Inside a small patrol robot, a tray with a computer, about 6 kg in all, rides on six rubber buffers, and this part carries three of them along one wall of the chassis. Measured from the wall's inner face, its top edge and its mid-length, the buffers are 15 mm across with M4 studs 6 mm long, they stand level with the top edge, 16 mm in, at -190, 0 and 190 mm, and three M4 screws come through the wall from outside, 16 mm below the edge, at -130, 0 and 130 mm. Door sills can jolt the load to 3 g, the air is dry and indoor, and 200 are needed a year.

Three buffers in a row beside a wall call for a plain angle. I cut it from 2 mm 5052 sheet and bend it once, 420 mm long with two legs of 28 mm. The upper leg reaches 4.5 mm past the buffers' inner edge.

At 3 g each buffer presses with 6 x 9.81 x 3 / 6 = 29 N, about 15 mm from the upright leg. Taken on 30 mm of length, that is some 22 MPa, far below the sheet's yield.

Nobody can hold a nut behind the wall once the tray is in, so all six M4 threads are press nuts in 5.4 mm holes. Between the wall screws the upright leg is cut back to 14 mm. The rail stays bare, since it sits inside in dry air.

The model, in build123d:

```python
"""Tray rail, drawn where it sits in the robot: the inner face of the chassis wall (the tub's) is at x = 140, its top edge at z = 210 and its mid-length at y = 0."""

import math
from build123d import *

BEND_R = {1.5: 2, 2: 3, 3: 4}  # inside bend radius by sheet thickness
THIN, SHEET, THICK = 1.5, 2, 3
NUT_HOLE = {3: 4.2, 4: 5.4, 5: 6.4, 6: 8.7}  # self-clinching nuts
TUB_X = 143
TUB_TOP = 210
WING_BOTTOM = 182
RAIL_Y = 210
RAIL_W = 28
BUFFER_X = 124
BUFFER_Y = 190


def seat(point, normal, across=None):
    """A place on a face, with z pointing out of it."""
    return Plane(origin=point, x_dir=across, z_dir=normal).location


UP = (0, 0, 1)
FORE = (0, -1, 0)
RIGHT = (1, 0, 0)
WING_SCREWS = [seat((TUB_X + THIN, y, 194), RIGHT) for y in (-130, 0, 130)]
BUFFERS = [seat((BUFFER_X, y, TUB_TOP), UP) for y in (-BUFFER_Y, 0, BUFFER_Y)]


def shifted(points, by, closed):
    """Each corner moved so that the sides lie further to the left; with the sense of its turn."""
    flat, out = [Vector(p[0], p[1]) for p in points], []
    for k, p in enumerate(flat):
        a = (p - flat[k - 1] if closed or k else flat[1] - p).normalized()
        b = (flat[(k + 1) % len(flat)] - p).normalized() if closed or k < len(flat) - 1 else a
        q = p + Vector(-a.Y - b.Y, a.X + b.X) * (by / (1 + a.dot(b)))
        out.append((q.X, q.Y, a.cross(b).Z))
    return out


def outline(points, grow=0):
    """A closed sketch through corners (x, y), (x, y, radius) or (x, y, -chamfer); one that runs anticlockwise can be grown all round."""
    if grow:
        points = [(x, y, p[2] + math.copysign(1, turn) * grow if len(p) > 2 else 0) for p, (x, y, turn) in zip(points, shifted(points, -grow, True))]
    flat, corners = [Vector(p[0], p[1]) for p in points], []
    for k, p in enumerate(flat):
        size = points[k][2] if len(points[k]) > 2 else 0
        a, b = (flat[k - 1] - p).normalized(), (flat[(k + 1) % len(flat)] - p).normalized()
        half = math.radians(a.get_angle(b)) / 2
        leg = size / math.tan(half) if size > 0 else -size
        corners.append((p + a * leg, p + (a + b).normalized() * (size / math.sin(half) - size) if size > 0 else None, p + b * leg))
    with BuildSketch() as sketch:
        with BuildLine():
            for (_, _, last), (start, middle, end) in zip(corners[-1:] + corners, corners):
                if (start - last).length > 1e-6:
                    Line(last, start)
                if middle is not None:
                    ThreePointArc(start, middle, end)
                elif (end - start).length > 1e-6:
                    Line(start, end)
        make_face()
    face = sketch.face()
    return face if face.normal_at().Z > 0 else -face


def rectangle(x0, x1, y0, y1, corner=0):
    return outline([(x0, y0, corner), (x1, y0, corner), (x1, y1, corner), (x0, y1, corner)])


def folded(points, t, radius=None):
    """The section of a bent sheet: the points run along one face, and the metal lies to their left."""
    r, other = radius or BEND_R[t], shifted(points, t, False)
    near = [(*p, 0 if abs(turn) < 1e-9 else r + t * (turn > 0)) for p, (_, _, turn) in zip(points, other)]
    far = [(x, y, 0 if abs(turn) < 1e-9 else r + t * (turn < 0)) for x, y, turn in other]
    return outline(near + far[::-1])


def prism(sketch, plane, start, end, mode=Mode.ADD, taper=0):
    """Extrudes a sketch along the plane's normal, from start to end."""
    extrude(plane.offset(start) * sketch, abs(end - start), plane.z_dir * math.copysign(1, end - start), taper=taper, mode=mode)


def drill(places, d, depth, start=0):
    """Plain holes from start to depth under each seat."""
    with Locations(*within_each(places, Pos(0, 0, -(start + depth) / 2))):
        Cylinder(d / 2, depth - start, mode=Mode.SUBTRACT)


def within_each(places, move):
    return [p * move for p in places]


ACROSS = Plane(origin=(0, 0, 0), x_dir=RIGHT, z_dir=FORE)  # sketches in x and z; its normal points forward


def between_screws(z):
    """Cuts a flange on the tub wall back to the height z between its screws."""
    for a, b in zip(WING_SCREWS, WING_SCREWS[1:]):
        prism(rectangle(a.position.Y + 16, b.position.Y - 16, 0, z, 10), Plane.YZ, TUB_X - THICK - SHEET, TUB_X + THIN, Mode.SUBTRACT)


x = TUB_X - THICK
with BuildPart() as rail:
    prism(folded([(x, WING_BOTTOM), (x, TUB_TOP), (x - RAIL_W, TUB_TOP)], SHEET), ACROSS, -RAIL_Y, RAIL_Y)
    between_screws(TUB_TOP - 14)
    drill(WING_SCREWS + BUFFERS, NUT_HOLE[4], 10)

result = rail.part
```
